- Two of these cross a trolley's chassis and carry its electrics box, about 6 kg when full.
- They span the chassis side plates, whose inner faces stand 180 mm to each side of the middle.
- The box's flat underside lies on top, 235 mm above the floor.
- On each piece the box is held by two M5 studs, 135 mm to each side of the middle. They reach 6 mm below the box's underside.
- Jolts: allow five times the box's weight.
- A motor and a chain guard lie underneath; stay above 200 mm.
- 120 a year, in damp air.

A flat bar does this. Five times 6 kg is about 300 N, so 150 N per bar and 75 N at each stud. The studs sit only 45 mm from the side plates, so bending is 3.4 N m. At its 5 mm hole a 30 x 6 mm section sees 23 MPa from that, even if its welded ends are taken as free to turn.

The thickness comes from the thread rather than the load. The studs reach 6 mm down, and 6 mm of S235 gives an M5 thread more than its own diameter without nuts that nobody could reach under the box.

The bar is laser-cut 360 mm long, to fit between the side plates and be welded there. It ends at 229 mm, well over the motor.

The model, in FreeCAD:

```python
"""Bearer. z = 0 is its underside, 229 mm above the floor; x = 0 is the middle of the chassis."""

import FreeCAD as App
import Part
from FreeCAD import Vector

PLATE = 6
WEB_X = 180
BEARER_W = 30
PILLAR_X = 135

bearer = Part.makeBox(2 * WEB_X, BEARER_W, PLATE, Vector(-WEB_X, -BEARER_W / 2, 0))
holes = [Part.makeCylinder(5 / 2, PLATE + 2, Vector(x, 0, -1)) for x in (-PILLAR_X, PILLAR_X)]

result = bearer.cut(holes)
Part.show(result)
```
